The last motor of a welding robot's wrist stands out behind the wrist body and needs a cover against spatter and knocks. The cover must also hold the motor's two leads, so that no pull reaches the plugs.

Datum: the wrist's rear face, at the tool axis.
- The motor is 40 square and 100 long, centred at x 36, y 0.
- Its plugs face +y, reach 24 from its centreline, and sit 64 and 89 behind the face. Their leads are 8 and 5 thick. The plugs themselves are 12.8 and 8 wide in x, and 22 and 14 long along the motor.
- The face has M3 threads at (24, -31) and (24, 34).
- The leads are to be gripped about 56 out in y, level with the plugs, by a cable tie 4.8 wide.

The wrist swings ±140° at up to 400°/s. Allow a pull of 20 N on the leads. Quantity: 40 a year.

A thin box with a post on its side and a slot next to it would need a mould with slides. Forty a year do not pay for that, so I print it in PA12, which is light on a fast wrist and tough enough for knocks.

The box is 46 x 51 outside and 104 deep. But for the thicker part under the post its walls are 2 mm, of which 1.2 is left where the closed end is rounded. It leaves 1 beside the motor, 2 outside the plugs and 2 behind the motor's end. Two ears, 3 thick, take the M3 screws.

On the plug side a slot 14 wide, with corners of 3, runs from 51 to 98 behind the face. The wall is closed for the first 51, so the cover can't slide on over plugged leads: it goes on first, and the plugs go in through the slot. The larger is 12.8 wide and has 0.6 on each side; a slot of 12 would let out its lead, but be 0.8 too narrow for the plug. The slot ends 2 past the last plug, so the end wall stays whole against spatter.

Right beside it, at x 46 and so out of the plug's way, stands the tie post, 6 x 13 and 34 high. The tie grips 26 above the wall, so 20 N across the thin way bends the root with 20 x 26 / 78 = 7 MPa, little for PA12.

The wall under the post is the weak spot. At 2 thick its section modulus over the post's 13 is only 13 x 2² / 6 = 8.7 mm³. The same pull, 28 above the wall, would bend it with up to 20 x 28 / 8.7 = 65 MPa, and PA12 breaks at about 48. So beside the slot, out to the box's corner, this wall is 4 thick, with the 2 added outside, which brings it down to 560 / 35 = 16 MPa. Round the corner it is 2 thick again, but there the pull has spread over 30 or more, and bends it with about 560 / 20 = 28 MPa.

The leads run along the post, and on a smooth one only friction would keep a pull from drawing the tie off its end. So a groove 1.5 deep runs across its face away from the slot at y 56. The tie's head lies on that face and is 8 wide, so it would bridge a groove cut for the 4.8 strap; this one is 9 wide and takes the head.

The model, in CadQuery:

```python
"""Wrist cover."""

import cadquery as cq

MOTOR_SIZE, MOTOR_BODY, MOTOR_BRAKE, MOTOR_ENCODER = 40, 50, 28, 22
TWIST_OFFSET = 36
CLEAR_M3 = 3.4
TIE_POST = (6, 13, 36)
TIE_POST_AT = (46, -77)
TIE_GROOVE = (9, 1.5, 56)  # width, depth and y; it takes the tie's head, which is 8 wide
PLUG_SLOT = (14, 51, 98, 3)  # width, from, to, corner; the larger plug is 12.8 wide
WRIST_COVER_T = 2
WRIST_COVER_SCREWS = ((24, -31), (24, 34))
WRIST_COVER_SIDE = MOTOR_SIZE / 2 + WRIST_COVER_T + 6

t, side = WRIST_COVER_T, WRIST_COVER_SIDE
(slot, near, far, corner), (groove, deep, tie_y) = PLUG_SLOT, TIE_GROOVE
length = MOTOR_BODY + MOTOR_BRAKE + MOTOR_ENCODER + 2
width, height = MOTOR_SIZE + 2, MOTOR_SIZE + 7

body = (
    cq.Workplane("XY")
    .center(TWIST_OFFSET, 2.5)
    .rect(width + 2 * t, height + 2 * t)
    .extrude(-length - t)
    .edges("|Z")
    .fillet(6)
    .faces("<Z")
    .edges()
    .fillet(4)
)

# the wall under the post, from the slot to the box's corner
thicker = (
    cq.Workplane("XY", origin=(0, 0, -far))
    .center(TWIST_OFFSET, 2.5 + t)
    .rect(width + 2 * t, height + 2 * t)
    .extrude(far - near)
    .edges("|Z")
    .fillet(6)
)
beside = (
    cq.Workplane("XY", origin=(0, 0, -far - 1))
    .center(TWIST_OFFSET + slot / 2 - MOTOR_SIZE, 0)
    .rect(2 * MOTOR_SIZE, 2 * MOTOR_SIZE)
    .extrude(far - near + 2)
)

(screw_x, low_y), (_, high_y) = WRIST_COVER_SCREWS
ears = (
    cq.Workplane("XY")
    .center(screw_x, (low_y + high_y) / 2)
    .slot2D(high_y - low_y + 12, 12, 90)
    .extrude(-3)
)

cavity = (
    cq.Workplane("XY")
    .center(TWIST_OFFSET, 2.5)
    .rect(width, height)
    .extrude(-length)
    .edges("|Z")
    .fillet(4)
)

# the motor's two plugs go in here
plugs = (
    cq.Workplane("XZ")
    .center(TWIST_OFFSET, -(near + far) / 2)
    .rect(slot, far - near)
    .extrude(-MOTOR_SIZE)
    .edges("|Y")
    .fillet(corner)
)

screws = cq.Workplane("XY").pushPoints(WRIST_COVER_SCREWS).circle(CLEAR_M3 / 2).extrude(-3)

post = (
    cq.Workplane("XZ", origin=(0, side - t, 0))
    .center(*TIE_POST_AT)
    .rect(*TIE_POST[:2])
    .extrude(-(TIE_POST[2] + t))
    .edges("|Y")
    .fillet(1)
)

# keeps the tie on the post
tie = (
    cq.Workplane("XZ", origin=(0, tie_y - groove / 2, 0))
    .center(TIE_POST_AT[0] + TIE_POST[0] / 2, TIE_POST_AT[1])
    .rect(2 * deep, 2 * TIE_POST[1])
    .extrude(-groove)
)

result = (
    body.union(thicker.cut(beside))
    .union(ears)
    .cut(cavity)
    .cut(plugs)
    .cut(screws)
    .union(post)
    .cut(tie)
)
```
